The left fork of a lifting vehicle is a welded box, 252 mm wide, and this piece is its side toward the vehicle's middle. Measured back from the tip and down from the fork's top: that side runs straight to 507 mm from the tip, then moves 140 mm outward up to the tip. The top plate, 8 mm thick, lies inside it from 1,700 mm onward to the tip. The bottom plate runs from 1,700 mm back and 141 mm down to 42 mm back and 63 mm down. Behind 1,700 mm the fork's upright continues as a 10 mm side plate, against which this piece must lap by at least 300 mm. A load of 9.8 kN rests on the fork, centred 934 mm from the tip. Lowered, the fork lies over a leg 199 mm below its top, 169 mm over the last 1,340 mm. 12 a year.

The side changes direction once, at a place that still carries load. I fold it from one 8 mm plate in S355, so that no weld crosses the side there. The bend is 15.4°, with an 18 mm inner radius.

Its depth follows the moment: up to 146 mm at the root and 63 mm near the tip. Where the upright's side plate ends, 9.8 kN × 0.77 m gives 7.5 kN m. The box is 141 mm deep there and sees about 30 MPa.

The root reaches back to 2,035 mm from the tip, a lap of 335 mm on the upright's plate, and its upper edge slopes down across the heel. This gives the welds length along the load instead of one seam across it.

The blank is laser-cut with its taper and folded once. It is 2 m long, so the press brake must take the bend across the short side.

CAD program (FreeCAD, mm):

```python
"""Left blade flank.

x = 0 is the fork's middle, and +x points to the vehicle's middle. y runs toward the tip, which is at y = 3030.
z is the height above the floor with the fork lowered; the fork's top is at z = 486.
"""

import math
import FreeCAD as App
import Part
from FreeCAD import Vector

FORK_HALF = 126
BLADE_T = 8
FORK_TOP = 486
FORK_TIP = 3030
FORK_HEEL = 1145
FORK_KINK = 2523
FORK_TAPER = 140
BELLY_FROM = (1274, 342)
BELLY_TO = (2990, 423)
BLADE_ROOT = [(FORK_HEEL, FORK_TOP), (FORK_HEEL, 471), (995, 380), (995, 338), BELLY_FROM]


def taper_x(y):
    """How far the inner side of a fork has moved outward at y."""
    return FORK_TAPER * max(y - FORK_KINK, 0) / (FORK_TIP - FORK_KINK)


def belly_z(y):
    return BELLY_FROM[1] + (BELLY_TO[1] - BELLY_FROM[1]) * (y - BELLY_FROM[0]) / (BELLY_TO[0] - BELLY_FROM[0])


def polygon_face(points):
    return Part.Face(Part.makePolygon([*points, points[0]]))


def make_left_blade_flank():
    radius = 18 + BLADE_T
    angle = math.atan2(FORK_TAPER, FORK_TIP - FORK_KINK)
    setback = radius * math.tan(angle / 2)
    bend_from = FORK_KINK - setback
    bend_to = FORK_KINK + setback * math.cos(angle)
    bend_bottom = belly_z(FORK_KINK)

    # The straight facet has a relief at the lower end of the bend
    relief = bend_from - BLADE_T / 2
    straight = [(relief, belly_z(relief)), (relief, bend_bottom), (bend_from, bend_bottom), (bend_from, FORK_TOP), *BLADE_ROOT]
    tapered = [(bend_to, belly_z(bend_to)), (bend_to, FORK_TOP), (FORK_TIP, FORK_TOP), BELLY_TO]

    solids = []
    for facet, turn in ((straight, 0), (tapered, angle)):
        face = polygon_face([Vector(FORK_HALF - taper_x(y), y, z) for y, z in facet])
        solids.append(face.extrude(Vector(-math.cos(turn), -math.sin(turn), 0) * BLADE_T))

    section = polygon_face([
        Vector(FORK_HALF - BLADE_T, bend_from, bend_bottom),
        Vector(FORK_HALF, bend_from, bend_bottom),
        Vector(FORK_HALF, bend_from, FORK_TOP),
        Vector(FORK_HALF - BLADE_T, bend_from, FORK_TOP),
    ])
    bend = section.revolve(Vector(FORK_HALF - radius, bend_from, 0), Vector(0, 0, 1), math.degrees(angle))
    return bend.multiFuse(solids, 1e-4).removeSplitter()


result = make_left_blade_flank()
Part.show(result)
```
